Design the piece that ties a motor's shaft to the friction disc of its holding brake. The disc must turn with it, yet slide freely along it by a few tenths of a millimetre each time the brake opens.

- Shaft seat 20 mm, with a shoulder at one end and a circlip 9.5 mm from it. A key 4 mm wide and 8 mm long stands 1.5 mm proud. The part is pressed on.
- Torque 5.1 N m, with small reversals while the axis is held.
- The disc is of resin-bonded lining and bears only about 10 MPa. Its opening is moulded to suit this part, with 0.06 mm of play on each flank, and engages over 2.2 mm of length.
- The disc may rock 0.6 degrees at most.
- Armature and plate, with bores of 33 mm, must pass over the part.
- Volume: 10,000 a year.

The soft disc decides the shape. Fourteen splines share the load: 5.1 N m at 15 mm radius is 340 N. The rounded corners at tip and root leave 1.2 mm of each flank's height to bear, and over 14 flanks of 2.2 x 1.2 mm that is 9.2 MPa. Twelve splines of the same size would put 10.7 MPa on the lining, 7% too much. The disc's designer is asked to mould its opening for 14 splines too. At the same radius, 0.12 mm of play in all lets the disc rock 0.46 degrees.

The splines are 3.6 mm wide, 28 mm across the roots and 32 mm across the tips, which passes the 33 mm bores. Their corners are rounded 0.4 mm.

The section is constant over 9.5 mm, so the hub is pressed and sintered with its splines and keyway, and only the bore is ground for the press fit. The keyway is 1.8 mm deep, 0.3 mm clear of the key, and lies under a spline, where the wall is thickest.

Each end has a 0.8 mm lead-in on the tips for the disc and 0.3 mm at the bore. Both ends are alike, so either can go on first.

The part in CadQuery (millimetres):

```python
"""Brake hub."""

import math
import cadquery as cq

EDGE = 0.3
HUB_SEAT_D = 20
HUB_KEY = (4, 8, 2.5)
PUNCH_LAND = 0.2  # at the foot of a pressed chamfer
SPLINES = 14  # 12 would overload the disc's lining
SPLINE_ROOT = 28
SPLINE_TIP = 32
SPLINE_W = 3.6
HUB_L = 9.5
HUB_LEAD_IN = 0.8
HUB_KEYWAY = 1.8
HUB_KEY_PLAY = 0.02


def pressed_chamfer(d, z, way, size):
    """What a punch's lip takes off the edge of a sintered piece at z: of a bore if d is positive, of the rim if it is negative."""
    r, into = abs(d) / 2, math.copysign(1, d)
    points = [(r + into * (PUNCH_LAND + size), z), (r + into * PUNCH_LAND, z + way * size), (r - into, z + way * size), (r - into, z)]
    return cq.Workplane("XZ").polyline(points).close().revolve(360, (0, 0, 0), (0, 1, 0))


def keyed_bore(d, width, depth, length):
    keyway = (
        cq.Workplane("XY")
        .box(d / 2 + depth, width, length, centered=(False, True, False))
        .edges("|Z and >X")
        .fillet(EDGE)
    )
    return cq.Workplane("XY").circle(d / 2).extrude(length).union(keyway)


def splined_blank(length):
    return (
        cq.Workplane("XY")
        .polarArray(SPLINE_TIP / 2, 0, 360, SPLINES)
        .rect(SPLINE_TIP - SPLINE_ROOT + 2, SPLINE_W)
        .extrude(length)
        .intersect(cq.Workplane("XY").circle(SPLINE_TIP / 2).extrude(length))
        .union(cq.Workplane("XY").circle(SPLINE_ROOT / 2).extrude(length))
        .edges("|Z")
        .filter(lambda e: abs(e.Center().y) > 0.01)
        .fillet(0.4)
    )


hub = splined_blank(HUB_L).cut(keyed_bore(HUB_SEAT_D, HUB_KEY[0] + HUB_KEY_PLAY, HUB_KEYWAY, HUB_L))
for z, way in ((0, 1), (HUB_L, -1)):
    hub = hub.cut(pressed_chamfer(HUB_SEAT_D, z, way, EDGE))
    hub = hub.cut(pressed_chamfer(-SPLINE_TIP, z, way, HUB_LEAD_IN))

result = hub
```
